At the tip of a flying pressure washer's lance, a water pipe of 316 stainless steel, 10 mm outside and 8 mm inside, has to end in a G 1/4 male thread. The spray nozzle's quick coupling screws on there: it has 10 mm of G 1/4 thread and seals on a flat face through a bonded washer 2.03 mm thick, whose metal ring runs from 16.4 to 20.57 mm across. Water flows at 15 L/min and 100 bar, with peaks of 200 bar, and the jet pushes back with up to 50 N. Detergent and hard water run through it and over it. 200 a year.

Pipe, thread and sealing face share one axis, so the holder is turned: the stud first, then the socket for the pipe. I choose 316 because it resists detergent and welds well to the pipe, which is of the same steel.

The pipe enters a 10.1 mm socket, 5 mm deep, which centres it for a weld round the back. A 7 mm bore carries the water on, at 6.5 m/s.

The body is 19 mm across, so its front face backs the washer's ring from 16.4 to 19 mm. The stud is 11 mm long: 2 mm pass the washer and 9 mm enter the coupling, 1 mm short of its thread's end.

A relief 11.3 mm across at the stud's root is the weakest section, with 62 mm². A peak of 200 bar on the washer's 13.74 mm bore pulls with 3 kN, or 48 MPa. The holder is passivated after welding.

A body round all over would give a spanner no hold, though the coupling needs at least 8 N m (0.2 × 13.16 mm × 3 kN) to stay tight on its washer at 200 bar. So the body has two milled flats 17 mm across, running from its back to 2 mm short of the front face, so that the washer's seat stays whole; the weld must stay within the 16 mm of the back face, so that the spanner passes over it. Such a weld can reach 3 mm along the pipe, and a lance clamp grips the pipe only 1 mm behind the body. I ask the lance's designer to set that clamp 3 mm further back, which leaves 4 mm.

The model, in build123d:

```python
"""Nozzle holder. Welded on the pipe; its stud is G 1/4."""

from collections import namedtuple
from build123d import *

PITCH = {3: 0.5, 4: 0.7, 5: 0.8, 6: 1.0, 8: 1.25}
G14_D = 13.16
GLUE_GAP = 0.1
PIPE_D = 10
HOLDER_D, HOLDER_L, HOLDER_SOCKET, HOLDER_STUD, WATER_BORE = 19, 9, 5, 9, 7
HOLDER_FLATS, HOLDER_RIM = 17, 2  # across the spanner flats, and the round rim left behind the washer
BONDED_T = 2.03
Groove = namedtuple("Groove", "d start end")
ON = (Align.CENTER, Align.CENTER, Align.MIN)
HOLDER_OUTSIDE = [(HOLDER_D / 2 - 1.5, 0), (HOLDER_D / 2, 1.5), (HOLDER_D / 2, HOLDER_L), (G14_D / 2, HOLDER_L), (G14_D / 2, HOLDER_L + BONDED_T + HOLDER_STUD - 1),
                  (G14_D / 2 - 1, HOLDER_L + BONDED_T + HOLDER_STUD)]
HOLDER_INSIDE = [((PIPE_D + GLUE_GAP) / 2, 0), ((PIPE_D + GLUE_GAP) / 2, HOLDER_SOCKET), (WATER_BORE / 2, HOLDER_SOCKET), (WATER_BORE / 2, HOLDER_OUTSIDE[-1][1])]
HOLDER_RELIEF = Groove(11.3, HOLDER_L, HOLDER_L + 2)


def drill(*bores):
    """Cuts holes in the part being built; a blind thread ends in its core hole."""
    for bore in bores:
        with Locations(Plane(bore.at, z_dir=bore.along).location):
            Cylinder(bore.d / 2, bore.thread or bore.depth, align=ON, mode=Mode.SUBTRACT)
            if 0 < bore.thread < bore.depth:
                Cylinder((bore.d - PITCH[bore.d]) / 2, bore.depth, align=ON, mode=Mode.SUBTRACT)


def half_section(outside, inside=None):
    """The sketch that a round piece is revolved from, about Z."""
    inside = inside or [(0, outside[0][1])]
    if inside[-1][1] != outside[-1][1]:
        inside = [*inside, (0, outside[-1][1])]
    with BuildSketch(Plane.XZ) as sketch:
        with BuildLine():
            Polyline(*outside, *inside[::-1], close=True)
        make_face()
    return sketch.sketch


def groove(ring, plane=Plane.XY):
    """Cuts a groove round the part being built."""
    with BuildSketch(plane.offset(ring.start)) as sketch:
        Circle(ring.d / 2 + 5)
        Circle(ring.d / 2, mode=Mode.SUBTRACT)
    extrude(sketch.sketch, ring.end - ring.start, mode=Mode.SUBTRACT)


outside = HOLDER_OUTSIDE
inside = HOLDER_INSIDE
bores = ()
grooves = [HOLDER_RELIEF]

with BuildPart() as part:
    revolve(half_section(outside, inside), Axis.Z)
    for ring in grooves:
        groove(ring)
    drill(*bores)
    for side in (1, -1):
        with Locations((0, side * (HOLDER_FLATS + HOLDER_D) / 2, 0)):
            Box(2 * HOLDER_D, HOLDER_D, HOLDER_L - HOLDER_RIM, align=ON, mode=Mode.SUBTRACT)

result = part.part
```
